A shaker's hot plate sits above a moving aluminium carrier. This part surrounds the plate, keeps fingers off the carrier and leads small spills away. Origin: middle of the carrier's underside.

- Carrier: 133 x 85 mm, top at z 6.
- Hot plate: 118 x 77 mm, corners R4, z 10 to 13, up to 95 °C.
- A foam gasket, 4 mm wide and 3 mm thick, lies under the plate's rim and must be squeezed to 2 mm on this part. It has 8 mm round lobes at (±37, ±38.5), where 5 mm stems pass down to the carrier.
- The middle 109 x 68 mm under the plate stays open for insulation.
- Latch arms, 44 mm wide, rise at both ends from x ±66.5 outward.
- Stay below the plate's top, so labware clears.
- Drips must fall outside y ±42.5, where fixed rims stand at z -2.5, although the platform circles by 1 mm.
- Wiped with alcohol and bleach. 1,000 a year.

A thin shell with a ledge, made a thousand times a year, suits moulding. Polycarbonate stands the heat here, because the gasket and a 0.4 mm gap separate it from the plate.

The shell is 137.5 x 90 mm at its lower edge with 2 mm walls and 1° of draft. Its skirt hangs down to the carrier's underside. The outer edge at y ±45 stays beyond ±44 even when the platform is at the far side of its circle. But on a flat lower face 2 mm wide, a drop that creeps to the inner edge, at y ±43, comes in to ±42 and can fall on the rim. So that inner edge has a 1 mm bevel: drops hang at ±44 or beyond and fall no further in than ±43.

Inside, a ledge 2 mm thick rests on the carrier and puts the gasket's seat at z 8. With the plate at z 10, the gasket has its 2 mm and also presses the frame down, so the frame needs no screws. Round pockets take the gasket's lobes, with 5.2 mm holes for the stems.

The deck is at z 11.5, so the plate stands 1.5 mm proud. Notches 47 mm wide at the ends let the latch arms through. A plain deck lets spills through too: it stops there at x ±65.5, 1 mm short of the carrier's end, so liquid runs onto the carrier and drips down between the rims. So each end has a lip 1 mm high, up to z 12.5 and still 0.5 mm below the plate's top, that turns small spills to the long sides.

The lip can't hug the notch. The arms are fitted after the frame and go in 7.5 mm below their place, where their shoulders pass only 0.3 mm above the deck beside the notch. So the lip runs straight behind the notch, with its outer face at x ±65.2, as far as y ±29. From there the shoulders clear it by 0.6 mm, and it steps out to follow the frame's edge round the corners. What lands outside the lip, in the notch or on the 5.5 mm of deck beside it, can still drip between the rims.

The part in build123d (millimetres):

```python
"""Platform frame."""

from math import radians, tan
from build123d import *

DRAFT = 1
CARRIER_L = 133
CARRIER_T = 6
FRAME_L, FRAME_W, FRAME_H, FRAME_R, FRAME_T = 137.5, 90, 11.5, 4, 2
SKIRT_BEVEL = 1  # keeps drops out at y 44, so that the orbit doesn't bring them over the fixed rims
LIP_T, LIP_TOP, LIP_IN = 1, 12.5, 1.2  # set in from the frame's edge, on the flat of the deck
LIP_X, LIP_Y = 65.2, 29  # up to this y the lip stays behind the notch: the latch arms' shoulders pass low there when they're fitted
PLATE_L = 118
PLATE_W = 77
PLATE_R = 4
LEDGE = 4
TABS = [(i * 37, j * PLATE_W / 2) for i in (-1, 1) for j in (-1, 1)]
TAB_STEM_D = 5
GASKET_LOBE_D = 8
PIVOT_X = 65.5
ARM_W = 44
UP, CUT = (Align.CENTER, Align.CENTER, Align.MIN), Mode.SUBTRACT
SIDES = (-1, 1)


def rounds(points, d, z0, z1, mode=Mode.ADD):
    with Locations(*[(x, y, z0) for x, y in points]):
        Cylinder(d / 2, z1 - z0, align=UP, mode=mode)


def drafted(points, d, z0, z1, mode=Mode.ADD):
    """Rounds that are d across at z0 and narrow downward to z1."""
    with Locations(*[(x, y, z1) for x, y in points]):
        Cone(d / 2 - (z0 - z1) * tan(radians(DRAFT / 2)), d / 2, z0 - z1, align=UP, mode=mode)


def holes(points, d, z0, z1):
    rounds(points, d, z0, z1, CUT)


def block(x0, x1, y0, y1, z0, z1, r=0, mode=Mode.ADD, taper=0):
    """A pad or pocket drawn at z0 and extruded to z1."""
    with BuildSketch(Plane.XY.offset(z0)) as plan:
        with Locations(((x0 + x1) / 2, (y0 + y1) / 2)):
            RectangleRounded(abs(x1 - x0), abs(y1 - y0), r) if r else Rectangle(abs(x1 - x0), abs(y1 - y0))
    with BuildPart() as body:
        extrude(plan.sketch, z1 - z0, taper=taper)
    add(body.part, mode=mode)


def pad(length, width, z0, z1, r=0, mode=Mode.ADD, taper=0, at=(0, 0)):
    block(at[0] - length / 2, at[0] + length / 2, at[1] - width / 2, at[1] + width / 2, z0, z1, r, mode, taper)


def frame_notches():
    with BuildPart() as notches:
        for i in SIDES:
            pad(12, ARM_W + 3, FRAME_H, 0, taper=DRAFT, at=(i * (PIVOT_X + 6), 0))
    return notches.part


def end_lips():
    """Lips that turn spills to the long sides."""
    length, width, r = FRAME_L - 2 * LIP_IN, FRAME_W - 2 * LIP_IN, FRAME_R - LIP_IN
    with BuildPart() as lips:
        pad(length, width, FRAME_H, LIP_TOP, r, taper=DRAFT)
        pad(length - 2 * LIP_T, width - 2 * LIP_T, LIP_TOP, 0, r - LIP_T, CUT, DRAFT)
        pad(2 * (LIP_X - LIP_T), FRAME_W, LIP_TOP, 0, mode=CUT, taper=DRAFT)  # the long sides stay open
        for i in SIDES:
            block(i * (LIP_X - LIP_T), i * (length - LIP_T) / 2, -LIP_Y - LIP_T, LIP_Y + LIP_T, FRAME_H, LIP_TOP, taper=DRAFT)
            block(i * LIP_X, i * FRAME_L / 2, -LIP_Y, LIP_Y, LIP_TOP, 0, mode=CUT, taper=DRAFT)
    return lips.part


feet, seat, deck = CARRIER_T, CARRIER_T + FRAME_T, FRAME_H - FRAME_T
with BuildPart() as frame:
    pad(FRAME_L, FRAME_W, 0, FRAME_H, FRAME_R, taper=DRAFT)
    fillet(frame.edges().group_by(Axis.Z)[-1], 0.8)
    pad(FRAME_L - 2 * FRAME_T, FRAME_W - 2 * FRAME_T, 0, deck, FRAME_R - FRAME_T, CUT, DRAFT)
    chamfer(frame.faces().sort_by(Axis.Z)[0].inner_wires()[0].edges(), SKIRT_BEVEL)
    pad(PLATE_L + 4.4, PLATE_W + 4.4, deck, feet, PLATE_R + 2.2, taper=DRAFT)  # the gasket's ledge lies on the carrier
    drafted(TABS, GASKET_LOBE_D + 2.7, deck, feet)
    for i in SIDES:
        for j in SIDES:
            pad(7, 1.5, deck, feet, taper=DRAFT, at=(i * (CARRIER_L / 2 - 3), j * 30))
    pad(PLATE_L + 0.8, PLATE_W + 0.8, FRAME_H, seat, PLATE_R + 0.4, CUT, DRAFT)
    drafted(TABS, GASKET_LOBE_D + 0.3, FRAME_H, seat, CUT)
    pad(PLATE_L - 2 * LEDGE, PLATE_W - 2 * LEDGE, feet, seat, 3, CUT)
    holes(TABS, TAB_STEM_D + 0.2, 0, FRAME_H)
    add(frame_notches(), mode=CUT)
    add(end_lips())

result = frame.part
```
